Needed: the driven belt pulley of a printer's turntable, 100 a year. Datum is the underside of the turntable's disc, on its axis; depths count downward.

1. Ratio 4.5 to 1 from a motor pulley with 16 GT2 teeth (2 mm pitch). The belt is 10 mm wide with its middle at depth 13.
2. Peak torque 0.5 N·m, speed 360°/s in both directions.
3. The disc is 46.5 mm across. It has a centring step of 26.9 mm, 1 mm deep, and four countersunk M3 screws on radius 18 that reach 4.5 mm below it.
4. A fixed post, 26 mm across, stands inside the pulley. Its flange begins at depth 20.5.
5. An inductive sensor, which sees any metal within 1.5 mm, looks up from depth 20 at radius 18. It must switch once a turn.

The ratio asks for 16 x 4.5 = 72 teeth, a pitch diameter of 45.8 mm. Peak belt pull is then 0.5 / 0.0229 = 22 N, light work for plastic teeth.

Plastic also solves the sensing. A metal pulley would trigger the sensor all the way round, while PA12 is invisible to it. A steel pin 3 x 8, glued flush into the lower face at radius 18, gives one signal a turn at a gap of 0.5 mm.

The body is 19.5 mm high, which leaves 1 mm above the post's flange. A 1 mm flange below and a plain band of 4 mm above, both 46.5 across, bound the teeth. The 27.2 mm bore fits the centring step and clears the post by 0.6 a side. Four holes from above take brass M3 inserts, so the screws do not cut into plastic. Powder printing forms teeth and holes together.

CAD program (CadQuery, mm):

```python
"""Bed pulley. z = 0 is its lower face, at depth 19.5, and z points up to the disc.

PULLEY_LOW and DISC_LOW are heights in the printer; only their difference counts here.
"""

import math
import cadquery as cq

INSERT_D = 4
INSERT_L = 4
DOWEL_D, DOWEL_L = 3, 8
BELT_PITCH = 2
BELT_LAND = 0.254
PULLEY_FLANGE = 1
BED_TEETH = 72
STACK_D = 46.5
POST_D = 26
STACK_CIRCLE = 18
PULLEY_LOW = 83
DISC_LOW = 102.5


def circle(radius, angles):
    return [(radius * math.cos(math.radians(a)), radius * math.sin(math.radians(a))) for a in angles]


def pitch_radius(teeth):
    return teeth * BELT_PITCH / math.tau


def toothed(teeth):
    """The section of a GT2 pulley, with a groove on the plane's x axis."""
    tip = pitch_radius(teeth) - BELT_LAND
    groove = [(0.3, 0.75), (-0.78, 0.42), (-0.78, -0.42), (0.3, -0.75), (0.3, 0.75)]
    return cq.Sketch().circle(tip).parray(tip, 0, 360, teeth).polygon(groove, mode="s").reset()


PULLEY_BORE = POST_D + 1.2
DISC_SCREWS = circle(STACK_CIRCLE, range(0, 360, 90))
HOME_PIN = (0, STACK_CIRCLE)

high = DISC_LOW - PULLEY_LOW
bottom = cq.Workplane("XY")
top = cq.Workplane("XY", origin=(0, 0, high))

pulley = (
    cq.Workplane("XY")
    .placeSketch(toothed(BED_TEETH))
    .extrude(high)
    .union(bottom.circle(STACK_D / 2).extrude(PULLEY_FLANGE))
    .union(top.circle(STACK_D / 2).extrude(-4))
    .cut(bottom.circle(PULLEY_BORE / 2).extrude(high))
    .cut(top.pushPoints(DISC_SCREWS).circle(INSERT_D / 2).extrude(-(INSERT_L + 2)))
    .cut(bottom.pushPoints([HOME_PIN]).circle((DOWEL_D + 0.1) / 2).extrude(DOWEL_L))  # the home sensor's steel pin
)

result = pulley
```
